Pairs of 4.76 mm aluminium plates on a tracked robot must be held 85.7 mm apart, face to face, by struts between them. Each plate has a 6.6 mm hole on the strut's axis, reached from outside only. A 500 N knock on one plate of the robot's arm passes to the other through three struts, and a toothed pulley turns 11 mm from the axis of the nearest strut. There are 14 to a robot, so 2,800 a year, used outdoors.

At 2,800 a year, a section that already has its screw hole saves drilling each end. The strut is a 6061-T6 extrusion with a 5.6 mm port along its axis. A 1/4-20 thread-forming screw forms its own thread there, and a 3/4 inch screw through the plate grips 14.3 mm.

The outside is a hexagon 12.7 mm across flats, trimmed to 14.2 mm over the corners, well inside the 11 mm that the pulley leaves. A flute 1.4 mm deep in each flat takes out weight and leaves 2.15 mm of wall to the port.

A third of the knock bends the strut by 167 × 85.7 / 2 = 7.2 N m, about 49 MPa on a section modulus of 145 mm³.

Length matters most, because it sets the plates parallel. The bar is sawn long and both ends are faced to 85.7 mm.

The part in build123d (millimetres):

```python
"""Standoff."""

from build123d import *

GAP = 85.7
PORT_D = 5.6  # core for a 1/4-20 thread-forming screw
FLUTED_AF, FLUTED_OD, FLUTE_R, FLUTE_DEPTH = 12.7, 14.2, 2.6, 1.4


def hexagon(across_flats, mode=Mode.ADD):
    return RegularPolygon(across_flats / 2, 6, major_radius=False, mode=mode)


def fluted_section():
    with BuildSketch(mode=Mode.PRIVATE) as section:
        hexagon(FLUTED_AF)
        Circle(FLUTED_OD / 2, mode=Mode.INTERSECT)
        with PolarLocations(FLUTED_AF / 2 + FLUTE_R - FLUTE_DEPTH, 6, 30):
            Circle(FLUTE_R, mode=Mode.SUBTRACT)
        Circle(PORT_D / 2, mode=Mode.SUBTRACT)
    return section.sketch


with BuildPart() as standoff:
    extrude(fluted_section(), amount=GAP)

result = standoff.part
```
